A drone's frame needs a removable hood against rain and spray. Measure from the frame's centre and the lower plate's top, nose to -y. M3 posts meet the hood's inside at (±210, ±100) and (±44, 192), 27 up, on faces leaning 3°. Inside, the plates reach ±222 by ±219, 58 up, and a 56 × 46 controller at (0, 10) reaches 99. Arm roots 52 wide, 56 high, leave on the four diagonals; pairs of 3 mm side plates 160 wide, with their tops 0 and 59 up, leave at x = ±178; a lamp housing 104 wide, from 10 to 44 up, leaves at the front. Walls in the frame shut the bay behind the side plates and the lamps. A thin lead enters at (-206, -67), 61 up. On top sit a level 72 mm receiver with an M16 stud at (0, -38) and two 19 mm buttons at (±137, -84). Blades sweep in to radius 268, 140 up. Build 200 yearly.

At 200 a year a hood this size suits vacuum forming: one male tool, then a router for the edges and holes. I use 3 mm ABS, which thins to about 1.8 mm over the draw, and paint it.

The skirt has 3° of draft, which releases it from the tool and matches the posts. The creases between flat facets stiffen the thin wall, and their 4 mm rounding outside keeps the sheet from thinning to a line. A level pad is sunk into the sloping roof for the receiver.

The skirt runs to 3 mm below the datum, and everything that leaves the frame gets an open notch, so the hood lifts straight up. The notches are 53 mm wide at the arms, 164 at the side plates, 112 at the lamps and 14 at the lead. The roof peaks at 138 mm, well inside the blades' inner reach. The corners run out to radius 297, 29 mm under the blades, but the roof is at most 81 mm high there, which leaves 59 mm. Turn the blades crosswise to the arms before lifting the hood, or its corners strike them. Six 3.4 mm holes take the screws.

The part in build123d (millimetres):

```python
"""Canopy. z = 0 is the ground; the lower plate's top, from which the brief measures, is at z = 497."""

import functools
import math
from build123d import *

HIGH = (Align.CENTER, Align.CENTER, Align.MAX)
CLEAR = {3: 3.4, 4: 4.5, 5: 5.5, 6: 6.6}  # clearance holes, ISO 273 medium
LOWER_Z = 494
ARM_ANGLES = (-135, -45, 45, 135)
FOLD_R = 307
CANOPY_T, CANOPY_DRAFT = 1.8, 3  # 3 mm sheet thins to this wall
CANOPY_ROUND = (4, 3.4)  # the creases, outside and inside
CANOPY_POINTS = {"apex": (79, -98, 635), "nose": (63, -174, 564), "front in": (185, -229, 561), "front out": (227, -187, 566), "waist": (188, 0, None),
                 "rear out": (227, 187, 569), "rear in": (187, 227, 573), "shoulder": (95, 202, None), "tail": (60, 191, 573), "lip": (53, 68, None),
                 "well": (42, 92, 573), "pad rear": (46, 10, None), "pad front": (62, -86, None), "pad floor": (44, -76, "pad rear")}
CANOPY_RIM = ["nose", "front in", "front out", "waist", "rear out", "rear in", "shoulder", "tail"]
ARM_NOTCH, SIDE_NOTCH, NOSE_NOTCH = (53, 554), (164, 557), (112, 545)  # width, height of the top edge
LEAD_NOTCH = (198, 217, 14, 560)  # for the thin lead: heading, radius, width, top
CANOPY_SCREW_Z, CANOPY_SCREW_Y, CANOPY_SCREW_X = 524, 100, 44
PUCK_Y = -38
PUCK_STUD = 16
BUTTON_AT = (137, -84)
BUTTON_STUD = 19


def drill(plane, spots, d, depth):
    """Holes of one size, going in against the plane's normal."""
    return [plane * Pos(*p) * Solid.make_cylinder(d / 2, depth, Plane(origin=(0, 0, 0), z_dir=(0, 0, -1))) for p in spots]


def flip(p):
    return Vector(-p.X, p.Y, p.Z)


def canopy_facets(given):
    """The corners, the roof's facets as lists of corners, the rim, and the normals of the skirt's facets."""
    def on(a, b, c, p):
        n = (b - a).cross(c - a)
        return Vector(p[0], p[1], a.Z - (n.X * (p[0] - a.X) + n.Y * (p[1] - a.Y)) / n.Z)

    at = {name: Vector(p) for name, p in given.items() if isinstance(p[2], (int, float))}
    at["waist"] = on(at["apex"], at["front out"], at["rear out"], given["waist"])
    for name in ("shoulder", "lip", "pad rear", "pad front"):
        at[name] = on(at["apex"], flip(at["apex"]), at["rear in"], given[name])
    at["pad floor"] = Vector(*given["pad floor"][:2], at["pad rear"].Z)
    paired = [("apex", "nose", "front in"), ("apex", "front in", "front out"), ("apex", "front out", "waist", "rear out"), ("apex", "rear out", "rear in"),
              ("lip", "shoulder", "tail"), ("lip", "tail", "well"), ("pad rear", "pad floor", "pad front")]
    across = [("apex", "rear in", "shoulder", "lip"), ("apex", "nose"), ("lip", "well"), ("well", "tail"), ("pad rear", "pad floor"), ("pad floor", "pad front")]
    roof = [[at[n] for n in f] + [flip(at[n]) for n in f[::-1]] for f in across] + [[at[n] for n in f] for f in paired] + [[flip(at[n]) for n in f] for f in paired]
    rim = [at[n] for n in CANOPY_RIM] + [flip(at[n]) for n in CANOPY_RIM[::-1]]
    outward = [Vector(b.Y - a.Y, a.X - b.X).normalized() for a, b in zip(rim, rim[1:] + rim[:1])]
    normals = [(Vector(0, 0, -1) + o * math.tan(math.radians(CANOPY_DRAFT))).cross(b - a).normalized() for o, a, b in zip(outward, rim, rim[1:] + rim[:1])]
    return at, roof, rim, normals


@functools.cache
def canopy_inner_points():
    """Each corner moved in by one wall from all the facets that meet there."""
    at, roof, rim, normals = canopy_facets(CANOPY_POINTS)
    moved = {}
    for name, p in at.items():
        meet = [(f[1] - f[0]).cross(f[2] - f[0]).normalized() for i, f in enumerate(roof) if p in f or (i == 0 and name in ("pad rear", "pad front"))]
        meet = [n if n.Z > 0 else -n for n in meet] + ([normals[rim.index(p) - 1], normals[rim.index(p)]] * 20 if p in rim else [])
        shift = Vector()
        for _ in range(300):
            shift += sum((n * (-CANOPY_T - n.dot(shift)) for n in meet), Vector()) / len(meet)
        q = p + shift
        moved[name] = (q.X, q.Y, q.Z if isinstance(CANOPY_POINTS[name][2], int) else None)
    return moved


@functools.cache
def canopy_body(inner, foot_z=LOWER_Z - 12):
    """The faceted shape as a solid with rounded creases: the outside, or the inside that the forming tool has."""
    at, roof, rim, normals = canopy_facets(canopy_inner_points() if inner else CANOPY_POINTS)
    ways = [normals[i - 1].cross(normals[i]) for i in range(len(rim))]
    feet = [p + w * ((foot_z - p.Z) / w.Z) for p, w in zip(rim, ways)]
    skirt = [[rim[i - 1], rim[i], feet[i], feet[i - 1]] for i in range(len(rim))]
    pad = Wire.make_polygon([at["pad rear"], at["pad front"], flip(at["pad front"]), flip(at["pad rear"])])
    faces = [Face(Wire.make_polygon(roof[0]), [pad])] + [Face(Wire.make_polygon(f)) for f in roof[1:] + skirt + [feet]]
    solid = Solid(Shell(faces)).fix()
    return solid.fillet(CANOPY_ROUND[inner], [e for e in solid.edges() if e.center().Z > foot_z + 1])


def canopy_screw_planes(inner):
    """On the skirt, outside or inside: four screws at the sides and two at the tail, normals outward."""
    planes = []
    _, _, rim, normals = canopy_facets(canopy_inner_points())
    for i, y, x in ((2, -CANOPY_SCREW_Y, None), (3, CANOPY_SCREW_Y, None), (7, None, CANOPY_SCREW_X)):
        a, n = rim[i], normals[i]
        rest = n.dot(a) - n.Z * CANOPY_SCREW_Z
        p = Vector((rest - n.Y * y) / n.X, y, CANOPY_SCREW_Z) if x is None else Vector(x, (rest - n.X * x) / n.Y, CANOPY_SCREW_Z)
        if not inner:
            p += n * CANOPY_T
        planes += [Plane(origin=p, z_dir=n), Plane(origin=flip(p), z_dir=flip(n))]
    return planes


def canopy_fitting_planes(inner):
    """Where the receiver puck and the two side buttons sit, outside or inside."""
    at = canopy_facets(CANOPY_POINTS)[0]
    n = (at["front out"] - at["apex"]).cross(at["rear out"] - at["apex"]).normalized()
    x, y = BUTTON_AT
    p = Vector(x, y, at["apex"].Z - (n.X * (x - at["apex"].X) + n.Y * (y - at["apex"].Y)) / n.Z)
    pad_z = at["pad rear"].Z
    if inner:
        at = canopy_facets(canopy_inner_points())[0]
        m = (at["front out"] - at["apex"]).cross(at["rear out"] - at["apex"]).normalized()
        p, pad_z = p + n * m.dot(at["apex"] - p), at["pad rear"].Z
    return [Plane.XY.shift_origin((0, PUCK_Y, 0)).offset(pad_z), Plane(origin=p, z_dir=n), Plane(origin=flip(p), z_dir=flip(n))]


CANOPY_NOTCHES = [(a, FOLD_R - 10, *ARM_NOTCH) for a in ARM_ANGLES] + [(a, 197, *SIDE_NOTCH) for a in (0, 180)] + [(-90, 176, *NOSE_NOTCH), LEAD_NOTCH]  # heading, radius, width, top
NOTCH_DEPTH = 40

outside, inside = canopy_body(False), canopy_body(True, LOWER_Z - 14)
screws, fittings = canopy_screw_planes(False), canopy_fitting_planes(False)
holes = [h for p in screws for h in drill(p.offset(2), [(0, 0)], CLEAR[3], 8)]
holes += [h for p, d in zip(fittings, (PUCK_STUD, BUTTON_STUD, BUTTON_STUD)) for h in drill(p.offset(2), [(0, 0)], d + 0.5, 8)]
with BuildPart() as canopy:
    add(outside)
    add(inside, mode=Mode.SUBTRACT)
    split(bisect_by=Plane.XY.offset(LOWER_Z))
    for heading, r, width, top in CANOPY_NOTCHES:
        with Locations(Rot(0, 0, heading) * Pos(r, 0, top)):
            Box(NOTCH_DEPTH, width, 80, align=HIGH, mode=Mode.SUBTRACT)
    add(holes, mode=Mode.SUBTRACT)

result = canopy.part
```
